Under the chassis of a restaurant delivery robot, each drive wheel hangs on a trailing arm, and this part carries the arm's hinge; 400 are needed a year. Take the centre of its contact face on the chassis' flat underside as datum, with x along the hinge. The chassis offers two 6.6 mm through holes at x = ±8 and two 4 mm dowels at x = ±18, standing 6 mm proud, whose spacing scatters slightly. The hinge axis lies 34 mm below the datum. An 8 mm pin runs in two bought flanged bushes, 12 mm outside, with a 10 mm shank and a flange of 16 x 2 mm, between arm faces 54 mm apart. The arm swings 7.5°; its wheel, 80 mm to one side of the hinge's middle, carries 140 N, or 500 N when the robot nearly tips sideways, and pulls with 80 N. Mop water reaches it.

The offset wheel twists the hinge: 500 N x 80 mm, over bushes 40 mm apart, puts about 1,000 N on each. On 8 x 12 mm that is 10 N/mm², which is light for a bush that barely swings. Position matters more, so I mill the block from 6061-T6 bar and anodise it, with the fits masked.

It is 49.2 mm long. With two 2 mm flanges that makes 53.2 mm, which leaves 0.4 mm of play at each arm face. One 12 mm bore runs right through, so both bushes sit in line. At 26 x 45 mm the section keeps 7 mm beside the bore and 5 mm below it.

Two M6 threads, 16 mm deep, take screws from above; their drillings stop 10 mm short of the bush bore. One dowel enters a 4.02 mm bore, which places the block. The other enters a slot of 5 x 4.04 mm, which squares it and absorbs the scatter in spacing. Two round bores would jam or need slack. Both are 8 mm deep, so the dowels never bottom.

CAD program (build123d, mm):

```python
"""Pivot block. Its foot, z = 0, lies against the underside of the chassis."""

from build123d import *

BOTTOM = (Align.CENTER, Align.CENTER, Align.MIN)
CHASSIS_Z = 70
MOTOR_X = 149
FLANGE_T = 8
SWING_X = MOTOR_X + FLANGE_T
PIVOT_X = 130
PIVOT_Z = 36
PIVOT_EAR = 13
PIVOT_SPAN = 2 * (SWING_X - PIVOT_X)
BUSH_D = 12
BLOCK, BLOCK_SCREWS, BLOCK_DOWELS = (PIVOT_SPAN - 4.8, 2 * PIVOT_EAR, 45), ((8, 0), (-8, 0)), ((18, 0), (-18, 0))
BLOCK_TAP, BLOCK_DRILL, DOWEL_DEEP = 16, 18, 8
DOWEL_BORE, DOWEL_SLOT = 4.02, (5, 4.04)  # for ISO 2338 4 m6: the bore places the block, and the slot squares it whatever the dowels' distance


def aim(at, way, x=None):
    """The place at that point whose z points that way."""
    return Plane(at, x_dir=x, z_dir=way).location


with BuildPart() as block:
    with BuildSketch():
        RectangleRounded(*BLOCK[:2], 3)
    extrude(amount=BLOCK[2])
    with Locations(*BLOCK_SCREWS):
        Cylinder(6 / 2, BLOCK_TAP, align=BOTTOM, mode=Mode.SUBTRACT)
        Cylinder(5 / 2, BLOCK_DRILL, align=BOTTOM, mode=Mode.SUBTRACT)
    with BuildSketch():
        with Locations(BLOCK_DOWELS[0]):
            Circle(DOWEL_BORE / 2)
        with Locations(BLOCK_DOWELS[1]):
            SlotOverall(*DOWEL_SLOT)
    extrude(amount=DOWEL_DEEP, mode=Mode.SUBTRACT)
    with Locations(aim((0, 0, CHASSIS_Z - PIVOT_Z), (1, 0, 0))):
        Cylinder(BUSH_D / 2, BLOCK[0], mode=Mode.SUBTRACT)
    chamfer(block.edges().filter_by(GeomType.CIRCLE).filter_by(lambda e: abs(e.radius - BUSH_D / 2) < 0.01), 0.4)

result = block.part
```
